- Hangs the right half of a ladder's spine in a transom socket. With a left partner it forms a T-shaped foot.
- Datum: swivel axis at the midplane between the partners, which stay 1 mm apart.
- Spine: plate face 8.9 mm out, with a seat 26.3 across and 4.5 deep; a 1 mm washer, bore 27.2, lies between. A 10 mm shoulder bolt presses a 23 mm disc spring, seated 4.9 mm out.
- Stop: a 22 mm square block, 3.9 to 8.9 mm out, its bolt 33 mm below the axis and 15.3 mm from its rear side. It must stop the spine at 11 degrees, and 110 further up.
- Socket: plate 67.5 to 77.5 mm behind, top 30 mm up. Its upper bolts sit 12.5 mm below the top. Slot 16.8 wide, round end centred 63.5 mm below the top; pocket 32 x 17.6 mm.
- Lock pin: 7.9 mm, 83.8 behind, 1 below.
- The partners meet diagonally, sliding along the spine as they close, and must then share opposed moments.
- Loads: swivel 7 kN, stop 4 kN, toe and heel 6 kN.
- Sea water; 2,000 a year.

Foot, blade, trunnion and stops point in different directions, so I cast them as one piece in 316 by the investment process. Only the bolt's 10.8 mm hole and the pin's 8.3 mm hole are drilled.

- The foot is 17 x 90 x 15 mm. Its lower end tapers to find the pocket. The top 8 mm of its toe is relieved, so that it bears lower, beside the socket's upper bolts.
- A 7.4 mm blade passes the slot with 0.5 mm to spare. The round keel under it stands in the slot's end and carries the weight.
- The 26 mm trunnion takes the swivel's shear, so the bolt carries only pull.
- Round the swivel runs a nose of 21.5 mm radius. It ends in a shoulder, which stops the block at 11 degrees, and a horn, which stops it 110 degrees on.
- Two keys, 8 x 17 mm and 4.5 mm high, enter the partner. They lie along the spine, the way the partners slide as they meet, so their long sides can fit closely and lock the feet together. A taper of 12 degrees leads them in.

The part in FreeCAD (millimetres):

```python
"""Right flange. The origin is on the swivel axis, in the face towards the partner, so the midplane lies at z = 0.5.
x points away from the boat, y up and z to the partner."""

import math

import FreeCAD as App
import Part
from FreeCAD import Vector

LEAN = 11
KICK = 110
TUBE_D = 22.2
CRANK = 20  # from the midplane to the middle of the spine's tube
STOP_SIDE = 22
STOP_OFFSET = (4.3, 1.45)
SWIVEL_BOLT = (10, 10, 8, 13, 16)
SWIVEL_BORE = 10.8
TRUNNION_D, TRUNNION_BORE, TRUNNION_PLAY, SEAT_DEPTH = 26, 17, 0.3, 4.5
DISC_FITTED = 1.5
DISC_SEAT = 24.4
THRUST_T, BLADE_H, BLADE_GAP = 1, 63.5, 0.5
NOSE_R, HORN_R, SHOULDER, ROOT_R, CAST_R = 21.5, 38.5, 42, 3, 0.6
FOOT_W, FOOT_T, FOOT_H, FOOT_PLAY, SIDE_PLAY = 15.5, 17, 90, 0.3, 0.5
LEAD, LEAD_L, TOE_RELIEF, KEEL_L = 3, 8, 1, 8
PEG_W = 8
PEG_L = 17
PEG_H = 4.5
PEG_TAPER = 12
PEG_BACK = 7.5
PEG_DROPS = (15, 62)
PLATE_T = 10
PLATE_X = -67.5
PLATE_TOP = 30
PIN_BACK = 6.3
PIN_DROP = 31
FOOT_HOLE = 8.3
TUBE_R = TUBE_D / 2
HEAD_Y = CRANK - TUBE_R  # the spine's plate face, flush with its tube
BLADE_T = HEAD_Y - THRUST_T - BLADE_GAP
SWIVEL_Y = HEAD_Y + SEAT_DEPTH - SWIVEL_BOLT[1]  # under the swivel bolt's head
SOCKET_X = PLATE_X - PLATE_T  # the joint between face plate and block
TOE_X = SOCKET_X - FOOT_PLAY
SLOT_R = BLADE_GAP + BLADE_T + SIDE_PLAY
PIN_X, PIN_Z = SOCKET_X - PIN_BACK, PLATE_TOP - PIN_DROP
PEGS = [(TOE_X - PEG_BACK, PLATE_TOP - drop) for drop in PEG_DROPS]


def turned(x, y, angle):
    """The point (x, y), turned about the origin."""
    a = math.radians(angle)
    return Vector(x * math.cos(a) - y * math.sin(a), x * math.sin(a) + y * math.cos(a), 0)


def prism(points, direction):
    """The polygon through the points, extruded."""
    return Part.Face(Part.makePolygon(points + points[:1])).extrude(direction)


def edges_within(shape, low, high):
    """The edges that lie wholly in the box between two corners."""
    box = App.BoundBox(*low, *high)
    return [edge for edge in shape.Edges if box.isInside(edge.BoundBox)]


def flange_body(drilled):
    """A blade with half of the T foot. The stop block runs round its nose, from a shoulder to a horn.
    It is drawn mirrored: here z points away from the partner, and the midplane lies at z = -0.5."""
    bottom, rear, front = PLATE_TOP - BLADE_H, -STOP_SIDE / 2 - STOP_OFFSET[0], STOP_SIDE / 2 - STOP_OFFSET[0]
    shoulder = turned(rear, -SHOULDER, LEAN)
    nose_start = turned(rear, -math.sqrt(NOSE_R**2 - rear**2), LEAN)
    nose_end = turned(front, -math.sqrt(NOSE_R**2 - front**2), LEAN + KICK)
    horn_tip = turned(front, -math.sqrt(HORN_R**2 - front**2), LEAN + KICK)

    # the foot
    heel_x, sole, foot_z = TOE_X - FOOT_T, PLATE_TOP - FOOT_H, FOOT_W - BLADE_GAP
    foot = prism(
        [
            Vector(heel_x, PLATE_TOP, 0),
            Vector(TOE_X - TOE_RELIEF, PLATE_TOP, 0),  # the toe is relieved, so that it bears beside the upper bolts
            Vector(TOE_X, PLATE_TOP - LEAD_L, 0),
            Vector(TOE_X, sole + LEAD_L, 0),
            Vector(TOE_X - LEAD, sole, 0),
            Vector(heel_x + LEAD, sole, 0),
            Vector(heel_x, sole + LEAD_L, 0),
        ],
        Vector(0, 0, foot_z),
    )
    lead = prism(
        [
            Vector(TOE_X, sole, foot_z - LEAD),
            Vector(TOE_X, sole + LEAD_L, foot_z),
            Vector(TOE_X, sole, foot_z),
        ],
        Vector(-FOOT_T, 0, 0),
    )
    foot = foot.cut(lead)

    # nose and shoulder
    blade_bottom = Vector(TOE_X - TOE_RELIEF, bottom, 0)
    blade_top = Vector(TOE_X - TOE_RELIEF, PLATE_TOP, 0)
    plate_bottom = Vector(PLATE_X, bottom, 0)
    horn_end = Vector(math.sqrt(HORN_R**2 - PLATE_TOP**2), PLATE_TOP, 0)
    outline = Part.Wire([
        Part.makeLine(blade_bottom, plate_bottom),
        Part.makeLine(plate_bottom, shoulder),
        Part.makeLine(shoulder, nose_start),
        Part.Arc(nose_start, Vector(NOSE_R, 0, 0), nose_end).toShape(),
        Part.makeLine(nose_end, horn_tip),
        Part.Arc(horn_tip, turned(HORN_R, 0, 45), horn_end).toShape(),
        Part.makeLine(horn_end, blade_top),
        Part.makeLine(blade_top, blade_bottom),
    ])
    blade = Part.Face(outline).extrude(Vector(0, 0, BLADE_T))
    roots = [corner + Vector(0, 0, BLADE_T / 2) for corner in (nose_start, nose_end)]
    blade = blade.makeFillet(
        ROOT_R,
        [edge for edge in blade.Edges if any(edge.CenterOfMass.distanceToPoint(root) < 0.01 for root in roots)],
    )
    flange = foot.fuse(blade).removeSplitter()
    flange = flange.makeFillet(
        SIDE_PLAY,
        edges_within(
            flange,
            (TOE_X - 2 * TOE_RELIEF, bottom - 1, BLADE_T - 0.1),
            (SOCKET_X, PLATE_TOP + 1, BLADE_T + 0.1),
        ),
    )

    # a round keel stands in the end of the face plate's slot
    keel = Part.makeCylinder(SLOT_R, KEEL_L, Vector(TOE_X, bottom, -BLADE_GAP), Vector(1, 0, 0)).common(
        Part.makeBox(
            3 * KEEL_L, 3 * SLOT_R, BLADE_T, Vector(TOE_X - 1.5 * KEEL_L, bottom - 1.5 * SLOT_R, 0)
        )
    )
    flange = flange.fuse(keel).removeSplitter()

    # the trunnion carries the swivel's shear
    trunnion = Part.makeCylinder(
        TRUNNION_D / 2, THRUST_T + SEAT_DEPTH - TRUNNION_PLAY, Vector(0, 0, BLADE_T)
    )
    reach = TRUNNION_D / 2 + 1
    flange = flange.fuse(trunnion).removeSplitter()
    flange = flange.makeFillet(
        CAST_R,
        edges_within(flange, (-reach, -reach, BLADE_T - 0.1), (reach, reach, BLADE_T + 0.1)),
    )
    bore_z = BLADE_T + THRUST_T
    bore = Part.makeCylinder(TRUNNION_BORE / 2, SEAT_DEPTH, Vector(0, 0, bore_z))
    bore = bore.makeFillet(
        CAST_R, edges_within(bore, (-reach, -reach, bore_z - 0.1), (reach, reach, bore_z + 0.1))
    )
    seat_z = SWIVEL_Y + DISC_FITTED - BLADE_GAP
    disc_seat = Part.makeCylinder(DISC_SEAT / 2, seat_z)
    disc_seat = disc_seat.makeFillet(
        CAST_R, edges_within(disc_seat, (-reach, -reach, seat_z - 0.1), (reach, reach, seat_z + 0.1))
    )
    flange = flange.cut(bore).cut(disc_seat)

    if drilled:
        flange = flange.cut(Part.makeCylinder(SWIVEL_BORE / 2, FOOT_W))
        flange = flange.cut(Part.makeCylinder(FOOT_HOLE / 2, FOOT_W, Vector(PIN_X, PIN_Z, 0)))
    return flange


def keys():
    """Two tapered keys that lie along the spine, so that they slide home as the partners close and make one T of the feet."""
    corner_r = 2
    inset = PEG_H * math.tan(math.radians(PEG_TAPER))
    w, l = PEG_W / 2, PEG_L / 2
    x, y = w - corner_r, l - corner_r  # the axis of a rounded corner

    across = prism(
        [Vector(-w, -y, 0), Vector(w, -y, 0), Vector(w - inset, -y, PEG_H), Vector(inset - w, -y, PEG_H)],
        Vector(0, 2 * y, 0),
    )
    along = prism(
        [Vector(-x, -l, 0), Vector(-x, l, 0), Vector(-x, l - inset, PEG_H), Vector(-x, inset - l, PEG_H)],
        Vector(2 * x, 0, 0),
    )
    quarter = Part.makeCone(corner_r, corner_r - inset, PEG_H, Vector(0, 0, 0), Vector(0, 0, 1), 90)
    corners = [
        quarter.rotated(Vector(0, 0, 0), Vector(0, 0, 1), angle).translated(Vector(cx, cy, 0))
        for cx, cy, angle in ((x, y, 0), (-x, y, 90), (-x, -y, 180), (x, -y, 270))
    ]
    key = across.multiFuse([along] + corners).removeSplitter()
    key = key.makeFillet(
        CAST_R, edges_within(key, (-PEG_W, -PEG_L, PEG_H - 0.1), (PEG_W, PEG_L, PEG_H + 0.1))
    )
    key = key.rotated(Vector(0, 0, 0), Vector(0, 0, 1), LEAN)
    return [key.translated(Vector(px, py, 0)) for px, py in PEGS]


drilled = True

result = flange_body(drilled).mirror(Vector(0, 0, 0), Vector(0, 0, 1)).multiFuse(keys()).removeSplitter()
key_roots = []
for x, y in PEGS:
    key_roots += edges_within(result, (x - 7, y - 10, -0.1), (x + 7, y + 10, 0.1))
result = result.makeFillet(CAST_R, key_roots)
Part.show(result)
```
